A small geared stepper turns a camera head by walking round a fixed acetal gear, and this is the pinion on its shaft. The gear has teeth of module 0.6 at 20°, spaced 96 to the full circle, and is 6.5 mm wide. The centre distance is 34.3 mm, which includes 0.1 mm for scatter. The ratio is 5.33:1.

Take heights from the gear's underside. The motor hangs above with its 5 mm shaft pointing down. The shaft's tip is at 1.7 mm, and two flats 3 mm apart run from there up to 7.7 mm. The deck below is at 0. The motor's gearbox must not be pressed on.

Torque is up to 0.034 N m and speed up to about 9 rpm, both ways, greased, indoors. We need 20,000 a year at low cost.

The ratio fixes 18 teeth, just enough at 20° to avoid undercut. The tooth force is only 0.034 N m / 5.4 mm = 6 N, so strength does not decide the material. Cost and running against acetal do. Sintered bronze comes from the die with teeth and flatted bore finished, and 20,000 a year pays for that die. Cutting the teeth one pinion at a time would cost more.

The bore follows the shaft's flats with 0.1 mm of play, so it slides on without force. The flats drive it, and retaining compound fills the play and keeps it on. About 2 mm of metal remains between the bore and the tooth roots.

It is 6.8 mm long. Set 0.5 mm above the deck, it meshes over 6 mm of the gear and ends at 7.3 mm, still on the flats. There is no hub or flange, so the press needs only a plain straight form.

The model, in FreeCAD:

```python
"""Pan pinion. Driven by the motor's flats and kept by retaining compound, for the gearbox bears no pressing.

Its lower end lies on z = 0, which is 0.5 mm above the gear's underside.
"""

import math
import FreeCAD as App
import Part
from FreeCAD import Vector


def sin(angle):
    return math.sin(math.radians(angle))


def cos(angle):
    return math.cos(math.radians(angle))


def polar(radius, angle):
    """The point at a radius and an angle."""
    return Vector(radius * cos(angle), radius * sin(angle), 0)


PRESSURE_ANGLE = 20
PAN_MODULE = 0.6
PINION_TEETH = 18
PAN_BACKLASH = 0.06
PINION_W = 6.8
PINION_PLAY = 0.1
MOTOR_SHAFT_D = 5
MOTOR_FLATS = 3


def two_flats(d, flats):
    """A circle with two flats, which face along y."""
    y = flats / 2
    x = math.sqrt((d / 2) ** 2 - y ** 2)
    return Part.Face(Part.Wire([
        Part.LineSegment(Vector(-x, -y, 0), Vector(x, -y, 0)).toShape(),
        Part.Arc(Vector(x, -y, 0), Vector(d / 2, 0, 0), Vector(x, y, 0)).toShape(),
        Part.LineSegment(Vector(x, y, 0), Vector(-x, y, 0)).toShape(),
        Part.Arc(Vector(-x, y, 0), Vector(-d / 2, 0, 0), Vector(-x, -y, 0)).toShape(),
    ]))


def involute_gear(module, teeth, backlash):
    """A full gear with a tooth on +x."""
    pitch = module * teeth / 2
    base, root, tip = pitch * cos(PRESSURE_ANGLE), pitch - 1.25 * module, pitch + module

    def involute(r):
        roll = math.acos(base / r)
        return math.degrees(math.tan(roll) - roll)

    def half(r):
        return 90 / teeth - math.degrees(backlash / 2 / pitch) + involute(pitch) - involute(max(r, base))

    foot = max(root, base)
    flank = [foot, (foot + tip) / 2, tip]
    step = 360 / teeth
    tooth = []
    if root < base:
        tooth.append(Part.LineSegment(polar(root, -half(root)), polar(base, -half(base))))
    tooth.append(Part.Arc(*[polar(r, -half(r)) for r in flank]))
    tooth.append(Part.Arc(polar(tip, -half(tip)), polar(tip, 0), polar(tip, half(tip))))
    tooth.append(Part.Arc(*[polar(r, half(r)) for r in reversed(flank)]))
    if root < base:
        tooth.append(Part.LineSegment(polar(base, half(base)), polar(root, half(root))))
    tooth.append(Part.Arc(polar(root, half(root)), polar(root, step / 2), polar(root, step - half(root))))
    return Part.Face(Part.Wire([
        curve.toShape().rotated(Vector(0, 0, 0), Vector(0, 0, 1), k * step) for k in range(teeth) for curve in tooth
    ]))


def pinion_outline():
    """A gap between two teeth lies on +x."""
    gear = involute_gear(PAN_MODULE, PINION_TEETH, PAN_BACKLASH)
    return gear.rotated(Vector(0, 0, 0), Vector(0, 0, 1), 180 / PINION_TEETH)


pinion = pinion_outline().extrude(Vector(0, 0, PINION_W))
bore = two_flats(MOTOR_SHAFT_D + PINION_PLAY, MOTOR_FLATS + PINION_PLAY).extrude(Vector(0, 0, PINION_W))

result = pinion.cut(bore)
Part.show(result)
```
